Metal dust must stay out of the electronics at the rear of a robot's joint. The joint's housing is a round barrel, 116 mm outside and 108 mm inside, cut off at a slant: its rim is tilted 17° from square. A plastic cap with a 2.5 mm wall continues the barrel's outside. Four screws pull it onto fixed posts, which leave a gap of 1.35 mm between rim and cap, measured square to the rim.

Fill that gap with a seal. The cap is light and flexible, so the seal mustn't push it off its line, and nothing should show from outside. Fitters open the cap for service and close it again by hand. Normal room temperature, no pressure. The yearly number is 900.

A soft cap needs a soft seal, so I take closed-cell foam sheet, 2 mm thick. The 1.35 mm gap squeezes it by a third, enough to close on an uneven rim without bending the cap.

A round barrel cut at 17° has an elliptical rim, so the ring is an ellipse too, longer by 1/cos 17° in the direction of the slant. It measures 120 × 114.8 mm outside. A round ring would have to be stretched into place and would creep back.

The band is 3.2 mm wide, seen along the barrel. It starts 0.6 mm inside the outer surface, so that squeezed foam doesn't show, and ends just short of the housing's inner edge. About 2 mm of it lies under the cap's thinner wall.

It is flat and has no holes, since the screws lie further in. A steel-rule die cuts it from sheet in one stroke.

Nothing holds a loose ring on the slanted rim: with the cap off it can slip or drop out, and a ring that has slipped lets dust in. So I take the foam with a self-adhesive back, and the ring is stuck to the housing's rim, wiped free of grease, 0.6 mm inside its outer edge. The cap then lifts off and the seal stays in place.

The part in CadQuery (millimetres):

```python
"""Large cap gasket. It lies flat on z = 0, which is the rim's plane and not square to the barrel; x is the direction of the slant."""

import math
import cadquery as cq

GASKET_T = 2  # closed-cell foam; the face at z = 0 is self-adhesive and sticks to the housing's rim
GASKET_W = 3.2

r = 58
slant = 17

stretch = 1 / math.cos(math.radians(slant))
gasket = (
    cq.Workplane("XY")
    .ellipse((r - 0.6) * stretch, r - 0.6)
    .ellipse((r - 0.6 - GASKET_W) * stretch, r - 0.6 - GASKET_W)
    .extrude(GASKET_T)
)

result = gasket
```
